- Sits between the back of a vertical linear module and the fixed end of a cable chain, and keeps the chain off the module.
- Datum: the chain's first pivot. The chain rises from there along the module's flat back, past an end plate flush with that back.
- The chain's end foot covers 18 to 51 mm below the pivot and is 50 mm wide. Its floor is 3 mm thick, with M4 clearance holes 27 mm down, 8 mm to one side, and 43 mm down, 8 mm to the other.
- Matching M4 threads go through the module's 6 mm floor. Screws are 12 mm long and may not come out inside, where a carriage runs.
- Links are as deep as the foot and can bend back 2° each.
- The chain pulls with a few newtons. 100 a year.

Without a spacer the links would rub on the module's back, because they are as deep as the foot. One link bent back by 2° moves 38 x tan 2° = 1.3 mm over its 38 mm pitch, so 5 mm leaves air past the end plate.

The screws limit the thickness from the other side. Of their 12 mm, the foot takes 3 and the spacer 5, which leaves 4 mm in the module's floor: one diameter of thread, and 2 mm short of the inside.

The outline copies the foot, 33 x 50 mm, so the foot is backed everywhere and no edge sticks out to catch a cable. Two 4.5 mm holes follow the diagonal screws. The piece is laser cut from 5 mm stainless steel 304, drilled and tumbled to take off its sharp edges. It needs no coat, and the load would allow almost any material.

CAD program (FreeCAD, mm):

```python
"""Z chain spacer. Keeps the Z chain's rear run clear of the module.
The origin is the chain's first pivot, 15 mm out from the foot's underside; x points up and z away from the module."""

import FreeCAD as App
import Part
from FreeCAD import Vector

CLEARANCE = {3: 3.4, 4: 4.5, 5: 5.5, 6: 6.6, 8: 9.0, 12: 14.0}

LINK_R = 15
LINK_HALF = 25
END_BODY, END_SCREW_X, END_SCREW_Y = (18, 51), (27, 43), 8
CHAIN_SPACER_T = 5
END_SCREWS = [(END_SCREW_X[0], END_SCREW_Y), (END_SCREW_X[1], -END_SCREW_Y)]

xs = [-x for x in END_BODY]
ys = [-LINK_HALF, LINK_HALF]
zs = (-LINK_R - CHAIN_SPACER_T, -LINK_R)
holes = [
    Part.makeCylinder(CLEARANCE[4] / 2, CHAIN_SPACER_T, Vector(-x, y, min(zs)))
    for x, y in END_SCREWS
]

plate = Part.makeBox(
    max(xs) - min(xs), max(ys) - min(ys), max(zs) - min(zs),
    Vector(min(xs), min(ys), min(zs)),
)
plate = plate.cut(holes)

result = plate
Part.show(result)
```
